A slide's table runs on two loops of 3 mm balls around this fixed block. Positions are from the block's middle, with + toward the front, and heights from the body's top face.

- Body below: M3 screws from underneath at +16.5 and -7, reaching 6.5 mm up; 3 mm pins at +2 and -14.5, standing 3.5 mm high.
- Table: a channel 25 mm wide with its roof 7.5 mm up. Loaded balls run 12.25 mm to each side, 3.5 mm up.
- End covers turn the balls inward on a 2.5 mm radius. Each locates by two 3.5 mm spigots, 0.8 long, at ±3.3 mm across, with an M2 screw through each.
- An M4 cap screw, head 7 mm, must pass down through the block at +10.
- Moments: 10.4 N m in pitch, as the table is stopped, and 13 N m in roll, without denting.
- Length available: 40 mm.
- Yearly need: 6,000.

Pitch sets the length. At 38 mm about 12 balls a row carry load, and under 10.4 N m the end ball takes 5,200 × 17.2 / 1,397 = 64 N, or 91 N along a 45° contact. Roll gives 13,000 / 24.5 / 12 / cos 45° = 63 N.

Such point loads need hard steel, so the block is stainless 420, cut from drawn flat bar, hardened right through and ground. Each raceway is a gothic arch of 1.62 mm radius, which holds a ball up, down and sideways with a single row. A relief at its apex lets the grinding wheel run out.

The block is 24 × 7 mm and clears the channel by 0.5 mm at the sides and roof. The balls return through 3.2 mm holes, 5 mm inward of the raceways, with 1.7 mm of steel between.

A 7.5 mm hole passes the mounting screw. The pin holes are 3.02 mm, so the block drops on by hand yet keeps its place.

The model, in FreeCAD:

```python
"""Guide block. Origin: its middle, level with the balls."""

import math
import FreeCAD as App
import Part
from FreeCAD import Vector

LEAD_IN, BREAK = 0.3, 0.2  # chamfers at mouths and ends, the usual and the small one
DRILL_POINT = 140
PITCH = {2: 0.4, 2.5: 0.45, 3: 0.5, 4: 0.7, 5: 0.8}  # ISO metric coarse threads
MOUNT_PITCH = 39
MOUNT_X = [-16 - k * MOUNT_PITCH for k in range(3)]
CHANNEL_W = 25
BLOCK_L, BLOCK_W, BLOCK_H, BLOCK_X = 38, 24, 7, -26  # every X place here is from the body's front face; the block's end covers and their screws stay behind that face
BLOCK_ACCESS_D = 7.5
BLOCK_SCREW_X = (-9.5, -33)
PIN_D = 3
PIN_X = (-24, -40.5)
PIN_PLAY = 0.02
BALL_D = 3
TRACK_D = 3.2
TRACK_MOUTH = 0.1
TURN_R = 2.5
BALL_Y = (BLOCK_W + CHANNEL_W) / 4
RETURN_Y = BALL_Y - 2 * TURN_R
ARCH_R, PRELOAD = 0.54 * BALL_D, 0.001  # gothic arches touch each ball at four points, at 45 degrees, and press it so far at each
ARCH_SHIFT = (ARCH_R - BALL_D / 2 + PRELOAD) / math.sqrt(2)  # from a ball's centre to that of a flank, across and up
RELIEF_W = 1.2
BLOCK_RELIEF = 1.7
RACE_MOUTH = BALL_D + 2 * LEAD_IN  # leads the balls into the raceways
COVER_SCREW_Y = 3.3
COVER_THREAD = 4.6
SPIGOT_SEAT_D = 3.6
SPIGOT_SEAT = 1
SIDES = (-1, 1)
UP, DOWN = Vector(0, 0, 1), Vector(0, 0, -1)


def tap_drill(size):
    return round(size - PITCH[size], 2)


def drill_depth(size, thread):
    """The tap drill goes 1.5 pitches deeper than the thread."""
    return math.ceil((thread + 1.5 * PITCH[size]) * 10 + 0.1) / 10


def point_length(d):
    return d / 2 / math.tan(math.radians(DRILL_POINT / 2))


def flared(d, mouth, at, into):
    """The chamfer at a hole's mouth."""
    return Part.makeCone(d / 2 + mouth, d / 2, mouth, at, into)


def bored(d, depth, at, into, mouth=0):
    """The cutters of a flat-bottomed or through hole with a chamfered mouth."""
    cutters = [Part.makeCylinder(d / 2, depth, at, into)]
    if mouth:
        cutters.append(flared(d, mouth, at, into))
    return cutters


def drilled(d, depth, at, into, mouth=0):
    """A blind hole that ends in the drill's point."""
    point = Part.makeCone(d / 2, 0, point_length(d), at + into * depth, into)
    return bored(d, depth, at, into, mouth) + [point]


def tapped(size, thread, at, into, mouth=BREAK):
    """A blind tapped hole."""
    return (drilled(tap_drill(size), drill_depth(size, thread), at, into)
            + bored(size, thread, at, into, mouth))


def countersunk(d, at, into):
    """A 90 degree cone."""
    return Part.makeCone(d / 2, 0, d / 2, at, into)


def raceway(side, relief):
    """The room of a loaded row of balls, on the block's side of their centres: a gothic arch with its relief."""
    def point(inward, z):
        return Vector(-BLOCK_L / 2, side * (BALL_Y - inward), z)

    half = RELIEF_W / 2
    tip = math.sqrt(ARCH_R**2 - ARCH_SHIFT**2) - ARCH_SHIFT
    edge = math.sqrt(ARCH_R**2 - (half + ARCH_SHIFT)**2) - ARCH_SHIFT
    touch = ARCH_R / math.sqrt(2) - ARCH_SHIFT
    upper = Part.Arc(point(0, tip), point(touch, touch), point(edge, half)).toShape()
    groove = Part.makePolygon([point(edge, half), point(relief, half),
                               point(relief, -half), point(edge, -half)])
    lower = Part.Arc(point(edge, -half), point(touch, -touch), point(0, -tip)).toShape()
    closing = Part.makeLine(point(0, -tip), point(0, tip))
    profile = Part.Wire([upper] + groove.Edges + [lower, closing])
    return Part.Face(profile).extrude(Vector(BLOCK_L, 0, 0))


y, z = BLOCK_W / 2, BLOCK_H / 2
corners = [
    (-y + LEAD_IN, -z), (y - LEAD_IN, -z), (y, -z + LEAD_IN), (y, z - LEAD_IN),
    (y - LEAD_IN, z), (-y + LEAD_IN, z), (-y, z - LEAD_IN), (-y, -z + LEAD_IN),
]
points = [Vector(-BLOCK_L / 2, *corner) for corner in corners]
section = Part.Face(Part.makePolygon(points + points[:1]))
block = section.extrude(Vector(BLOCK_L, 0, 0))

cutters = [raceway(side, BLOCK_RELIEF) for side in SIDES]
cutters += bored(BLOCK_ACCESS_D, BLOCK_H, Vector(MOUNT_X[0] - BLOCK_X, 0, BLOCK_H / 2), DOWN, LEAD_IN)
for x in BLOCK_SCREW_X:
    cutters += bored(3, BLOCK_H, Vector(x - BLOCK_X, 0, -BLOCK_H / 2), UP, BREAK)
for x in PIN_X:
    cutters += bored(PIN_D + PIN_PLAY, BLOCK_H, Vector(x - BLOCK_X, 0, -BLOCK_H / 2), UP, LEAD_IN)
for side in SIDES:
    cutters += bored(TRACK_D, BLOCK_L, Vector(-BLOCK_L / 2, side * RETURN_Y, 0), Vector(1, 0, 0))
for end in SIDES:
    into = Vector(-end, 0, 0)
    for side in SIDES:
        cutters.append(flared(TRACK_D, TRACK_MOUTH, Vector(end * BLOCK_L / 2, side * RETURN_Y, 0), into))
        cutters.append(countersunk(RACE_MOUTH, Vector(end * BLOCK_L / 2, side * BALL_Y, 0), into))
        screw = Vector(end * BLOCK_L / 2, side * COVER_SCREW_Y, 0)
        cutters += tapped(2, COVER_THREAD, screw, into, 0)
        cutters += bored(SPIGOT_SEAT_D, SPIGOT_SEAT, screw, into)

for cutter in cutters:
    block = block.cut(cutter)

result = block.removeSplitter()
Part.show(result)
```
